In a hanging camera mount, this part joins a turning cup to the bearings above it and leads the cables through. Heights are from the cup's underside.

The cup has a 14 mm recess with its floor at 1.5 mm, and clearance holes for three M1.6 screws from below, on a 5.2 mm radius at 30°, 150° and 270°. Two bearings of 6 x 13 x 3.5 have their inner rings at 3.4 to 6.9 and 9.9 to 13.4, with a spacer between; the fixed boss round them also starts at 3.4. A nut, M6 x 0.5 and 2 mm high, clamps the rings from above, and a circuit board lies at 15.7. A plug of 3 x 1.4 mm section must pass lengthwise, with wires beside it. The design load is 30 N sideways, 36 mm below the cup's underside. Yearly need: 1,200.

Cables want a large bore and the bearings allow only 6 mm outside. A 4 mm bore passes the plug and leaves a 1 mm wall. The push bends the shaft most at the lower bearing's middle: 30 × 41.15 = 1,235 N mm on 16.9 mm³ is 73 MPa, which stainless 303 carries. It also turns and threads cleanly from bar.

The journal is 5.99 mm, a slip fit until the nut clamps the rings. A 7.2 mm shoulder, only 0.2 mm high, carries the first inner ring and holds the flange clear of the fixed boss.

The flange is 13.98 mm across, so it centres in the cup's recess, and its 1.7 mm thickness takes the three M1.6 threads. The shaft ends at 15.4 mm, level with the nut and 0.3 mm under the board. Where cables bend away below, the bore has a 1 mm chamfer; the upper mouth has 0.2 mm.

The model, in build123d:

```python
"""Yaw shaft."""

import math
from functools import cache
from build123d import *

M16 = 1.6
MF106, MF74 = (6, 10, 3), (4, 7, 2.5)  # flanged bearings: bore, outside, width
FLANGE_T = 0.6
B686 = (6, 13, 3.5)  # the bearings of yaw, without a flange
YAW_SPACER_L, ROLL_SPACER_L, SHIM = 3, 7.5, (4, 5, 0.3)  # between the inner rings of yaw, roll and pitch
RING_RELIEF = 0.15  # keeps what clamps an inner ring off the outer one
SLIP = 0.02  # play of a pilot
JOURNAL = 0.01  # play of a shaft in its bearings, until the inner rings are clamped
MAGNET_H = 1.5
RETAINER_FLANGE_H = 0.5
CABLE_BORE = 4  # of the shaft: a JST SUR plug, 3 x 1.4 across, passes lengthwise with its wires beside it
YAW_FLANGE_D = 14
YAW_FLANGE_SEAT = 1.5
YAW_FLANGE_FACE = 3.2
YAW_SCREW_R = 5.2
YAW_BOSS_END = 3.4
NOSE_L = 3.5
NOSE_WALL = 0.5
ROLL_FLANGE_T = 1.4
PITCH_BOSS_END = -3.7
RETAINER_H = RETAINER_FLANGE_H + MAGNET_H
ROLL_FLANGE_SEAT = NOSE_WALL - NOSE_L
ROLL_FLANGE_FACE = ROLL_FLANGE_SEAT + ROLL_FLANGE_T
ROLL_BOSS_END = ROLL_FLANGE_FACE + RING_RELIEF + FLANGE_T
YAW_PAIR, ROLL_PAIR, PITCH_PAIR = YAW_BOSS_END, ROLL_BOSS_END - FLANGE_T, PITCH_BOSS_END - FLANGE_T  # where each pair of bearings starts
YAW_RETAINER, ROLL_RETAINER, PITCH_SHAFT_SEAT = PAIR_ENDS = [start + 2 * bearing[2] + between for start, bearing, between in (
    (YAW_PAIR, B686, YAW_SPACER_L), (ROLL_PAIR, MF106, ROLL_SPACER_L), (PITCH_PAIR, MF74, SHIM[2]))]
DOWN = (Align.CENTER, Align.CENTER, Align.MAX)


def polar(radius, angle):
    return radius * math.cos(math.radians(angle)), radius * math.sin(math.radians(angle))


YAW_SCREWS = [polar(YAW_SCREW_R, 30 + 120 * i) for i in range(3)]


def hole(d, depth):
    """A round hole down from each current location."""
    Cylinder(d / 2, depth, align=DOWN, mode=Mode.SUBTRACT)


def at_height(points, z):
    return [(x, y, z) for x, y in points]


def broken(outline):
    """Corners (diameter, z) or (diameter, z, chamfer) of a turned piece, as points (radius, z)."""
    points, result = [Vector(c[0] / 2, c[1]) for c in outline], []
    for i, (corner, point) in enumerate(zip(outline, points)):
        neighbours = (points[i - 1], points[(i + 1) % len(points)])
        result += [point + (n - point).normalized() * corner[2] for n in neighbours] if len(corner) > 2 else [point]
    return [(p.X, p.Y) for p in result]


def half_section(outline):
    with BuildSketch(Plane.XZ) as section:
        Polygon(*broken(outline), align=None)
    return section.sketch


def journal(bearing):
    return bearing[0] - JOURNAL


def inner_ring_d(bearing):
    return bearing[0] + 0.3 * (bearing[1] - bearing[0])


def shaft_outline(shoulder, retainer, flange_d, flange_face):
    """From the bore at the threaded end, down the journal to the rim of the flange."""
    end = retainer + RETAINER_H
    return [(CABLE_BORE, end, 0.2), (journal(MF106), end, 0.3), (journal(MF106), shoulder), (inner_ring_d(MF106), shoulder),
            (inner_ring_d(MF106), flange_face), (flange_d - SLIP, flange_face, 0.2)]


YAW_SHAFT = [*shaft_outline(YAW_PAIR, YAW_RETAINER, YAW_FLANGE_D, YAW_FLANGE_FACE), (YAW_FLANGE_D - SLIP, YAW_FLANGE_SEAT, 0.3), (CABLE_BORE, YAW_FLANGE_SEAT, 1)]


@cache
def make_yaw_shaft():
    """Hollow for the harness; its end is threaded M6 x 0.5."""
    with BuildPart() as shaft:
        revolve(half_section(YAW_SHAFT), Axis.Z)
        with Locations(*at_height(YAW_SCREWS, YAW_FLANGE_FACE)):
            hole(M16, YAW_FLANGE_FACE)
    return shaft.part


result = make_yaw_shaft()
```
